A remote control toy for children of six and up carries its battery in a bay that opens downward. We need the door.

Datum: the middle of the bay's front edge, on the underside of the floor; y runs rearward, z up.

- The bay opening is 52.8 mm wide and runs from y = 0 to 68.8.
- Two ledges at the front edge, centred on x = ±19.5, are 7 wide, reach back to y = 2 and are 1.6 thick. The door may hold on to them.
- Brass M3 inserts sit at x = ±31.6, y = 60.8.
- The 76 g pack rests on the door, also when the toy is dropped.
- Opening it must take a tool. Nylon washers 5.5 across, sunk in the floor above the door, keep the screws on it.
- Nothing may hang lower than z = -6.
- 200,000 a year.

Two screws at the rear are enough if the front hooks in, so the door gets two hooks that pass over the ledges. It is an ABS moulding, 2 mm thick, about 73 long and 56 wide, and it widens to 72 at the rear to take in the screws.

Each hook is 7 wide and rises just behind its ledge. Its tongue reaches forward 1.7 mm over the ledge with 0.15 of clearance, and its lower edge is bevelled to find the ledge. A hook like that would normally need a slide in the mould. I cut a notch 7.6 wide through the door under each tongue, open at the front edge, so the mould half reaches through and forms the underside directly.

The screw holes are 3.2 for M3. The heads stand 2.4 below the door, so the lowest point is z = -4.4.

The part in CadQuery (millimetres):

```python
"""Battery door, drawn in its place in the toy: the brief's datum lies at (0, 60.2, 11.9), with the axes the same way."""

import cadquery as cq

DRAFT = 0.7
FLOOR, DECK = 11.9, 13.5
BAY = (26.4, 60.2, 129)
DOOR_T = 2
HOOK_X = 19.5
HOOK_W = 7
LEDGE = 2
LID_SCREWS = [(s * 31.6, 121) for s in (1, -1)]

(x, y), edge, neck = LID_SCREWS[0], BAY[0] + 1.6, BAY[1] + LEDGE + 0.3
half = [(edge, BAY[1] - 2), (edge, y - 16), (x + 4.5, y - 5), (x + 4.5, BAY[2] + 2)]
outline = half + [(-px, py) for px, py in reversed(half)]
plan = (
    cq.Sketch()
    .polygon(outline + outline[:1])
    .vertices(">>Y[1]")
    .fillet(6)
    .reset()
    .vertices("<Y")
    .fillet(2)
    .reset()
    .vertices("<X or >X")
    .fillet(4)
    .reset()
)
hook = [
    (neck, FLOOR),
    (neck + 2.4, FLOOR),
    (neck + 2, DECK + 1.9),
    (BAY[1] + 0.4, DECK + 1.9),
    (BAY[1] + 0.3, DECK + 0.55),
    (BAY[1] + 0.9, DECK + 0.15),
    (neck, DECK + 0.15),
]

# Under the tongues of the battery door.
room_start = BAY[1] - 5
room_z = FLOOR - DOOR_T - 0.1
hook_rooms = (
    cq.Workplane("XY", origin=(0, 0, room_z))
    .pushPoints([(s * HOOK_X, (room_start + neck) / 2) for s in (1, -1)])
    .rect(HOOK_W + 0.6, neck - room_start)
    .extrude(DECK + 0.15 - room_z, taper=DRAFT)
)

hook_widths = (
    cq.Workplane("XY", origin=(0, 0, FLOOR))
    .pushPoints([(s * HOOK_X, 60) for s in (1, -1)])
    .rect(HOOK_W, 20)
    .extrude(20 - FLOOR, taper=DRAFT)
)
hooks = cq.Workplane("YZ").polyline(hook).close().extrude(30, both=True).intersect(hook_widths)

door = (
    cq.Workplane("XY", origin=(0, 0, FLOOR))
    .placeSketch(plan)
    .extrude(-DOOR_T, taper=DRAFT)
    .cut(hook_rooms)
    .pushPoints(LID_SCREWS)
    .hole(3.2)
)
# A lead-in of 0.3 at the mouth of each screw hole.
door = door.faces("<Z").edges("%CIRCLE").edges(cq.selectors.RadiusNthSelector(0)).chamfer(0.3)

result = door.union(hooks)
```
